Wanted: the last spur gear in the train that twists a robot's torch. It sits on the 10 mm shaft of a hypoid pinion, between two angular contact bearings.

Count from the face of the first bearing's inner ring. The second inner ring starts at 7 mm, and a nut on the shaft clamps both rings and whatever lies between them, which sets the bearings' preload. The inner rings are 15 mm across; the outer rings beyond that stand still. A fixed ring of 22 mm bore surrounds the gap, open on the side where the mating gear comes in. That gear has module 1 and 46 teeth, lies between 0.5 and 6.5 mm, and is 32 mm away.

Torque is 1 N m at most, reversing, at up to 3,750 rpm, in grease for life. The shaft has no keyway. 200 a year.

This gear is also the spacer between the bearings, so its length matters as much as its teeth. It is exactly 7 mm long. At each end a collar of 13.5 mm diameter and 0.5 mm length touches only the inner ring, and keeps the teeth off the outer rings that stand still.

The centre distance gives 2 × 32 − 46 = 18 teeth. Their 20 mm tip diameter clears the surrounding ring by 1 mm, and they are 6 mm wide. The tooth force of 1/0.009 = 110 N stresses the roots with about 60 N/mm². For wear I choose 16MnCr5, turned, hobbed and case hardened.

With no keyway, the gear is pressed on. The bore is ground to 9.98 mm, and that 0.02 mm of grip holds more than 10 N m by friction, ten times what is asked. A keyway would also have cut into the 2.8 mm of steel between bore and tooth roots.

The model, in CadQuery:

```python
"""J6 gear. Its axis is z; the first bearing's inner ring ends at z = 45, where the brief counts from, and the second starts at z = 52."""

import math
import cadquery as cq


def polar(radius, angle, at=(0, 0)):
    return at[0] + radius * math.cos(math.radians(angle)), at[1] + radius * math.sin(math.radians(angle))


EAR_FACE = 52
GEAR_FLOOR = 45
module, teeth, backlash = 1, 18, 0.06
start, end = GEAR_FLOOR + 0.5, EAR_FACE - 0.5

rim = cq.Workplane("XY", origin=(0, 0, start)).circle(20 / 2).extrude(end - start)
gear = (
    cq.Workplane("XY", origin=(0, 0, GEAR_FLOOR))
    .circle(13.5 / 2)
    .extrude(EAR_FACE - GEAR_FLOOR)
    .union(rim)
    .faces(">Z")
    .workplane()
    .hole(10 - 0.02)
    .edges(cq.selectors.RadiusNthSelector(0))
    .chamfer(0.2)
)

# Involute teeth, 20 deg; the first tooth stands on +x.
pitch, angle = module * teeth / 2, math.radians(20)
base, root, tip = pitch * math.cos(angle), pitch - 1.25 * module, pitch + module
step = 360 / teeth


def half(r):
    """Half the angle of a tooth at radius r."""
    roll = math.acos(min(base / r, 1))
    return math.degrees((math.pi * module / 2 - backlash) / pitch / 2 + math.tan(angle) - angle - math.tan(roll) + roll)


radii = [base, (2 * base + tip) / 3, tip + 0.02]
one = [polar(r, half(r)) for r in radii]
other = [polar(r, step - half(r)) for r in radii]
gap = (
    cq.Workplane("XY", origin=(0, 0, start - 0.01))
    .moveTo(*one[0])
    .threePointArc(one[1], one[2])
    .lineTo(*polar(tip + module, step / 2))
    .lineTo(*other[2])
    .threePointArc(other[1], other[0])
    .lineTo(*polar(root, step - half(base)))
    .lineTo(*polar(root, half(base)))
    .close()
    .extrude(end - start + 0.02)
    .edges("|Z")
    .filter(lambda e: math.hypot(e.Center().x, e.Center().y) < root + 0.01)
    .fillet(0.35 * module)
)
for k in range(teeth):
    gear = gear.cut(gap.rotate((0, 0, 0), (0, 0, 1), step * k))

result = gear
```
